A 3.2 kg servo rotor has to be balanced to G2.5 at 3,000 rpm, and this part at its front end gives the balancing machine metal to take away. It is pushed along the shaft onto a 37.04 mm seat, 5 mm long, against a 40 mm collar, and the first rotor core is pressed up behind it; magnets 72 mm over their crowns start at its rear face, and a glass band wound over them laps 4 mm onto its rim. The stator's bore is 74 mm, the steel shaft may reach 100 °C, the part must not short the magnets' field, and 20,000 are made a year.

Steel beside the magnets would carry their flux from pole to pole, so the ring is brass, which also turns and drills easily. Its 72 mm rim continues the magnets' surface for the band, and its 5 mm thickness fills the seat.

Brass outgrows the steel shaft by about 0.03 mm on this diameter at 100 °C. I bore it to 36.98 mm, so the 0.06 mm of interference when cold still leaves half when hot.

G2.5 allows 3,200 × 2.5/314 = 25 g mm. A 6 mm hole 2.6 mm deep at radius 29 removes 0.62 g, or 18 g mm, and leaves 2.4 mm of metal under it. One such hole, in the face away from the magnets, helps to make up for metal missing at the shaft's keyway. At that radius the drill passes well outside the collar. Rim and bore have 0.5 mm chamfers.

CAD program (build123d, mm):

```python
"""Balance ring."""

import functools
from build123d import *

LEAD = 0.5  # lead-in chamfer of bores and spigots
ROTOR_D = 72
BALANCE = 5
FRONT_RING_D = 37
RING_TIGHT = 0.02  # tighter than the cores, since brass loses 0.03 of its grip when hot
TRIM_R, TRIM_D, TRIM_DEEP = 29, 6, 2.6  # drilled on the balancing machine, to G2.5; the one hole drawn helps to make up for the shaft's keyway
UP = (Align.CENTER, Align.CENTER, Align.MIN)


def balance_ring(seat):
    """Its top faces away from the magnets."""
    with BuildPart() as ring:
        Cylinder(ROTOR_D / 2, BALANCE, align=UP)
        Hole((seat - RING_TIGHT) / 2)
        chamfer(ring.edges().filter_by(GeomType.CIRCLE), LEAD)
        with Locations((-TRIM_R, 0, BALANCE)):
            Hole(TRIM_D / 2, TRIM_DEEP)
    return ring.part


@functools.cache
def make_balance_ring():
    return balance_ring(FRONT_RING_D)


result = make_balance_ring()
```
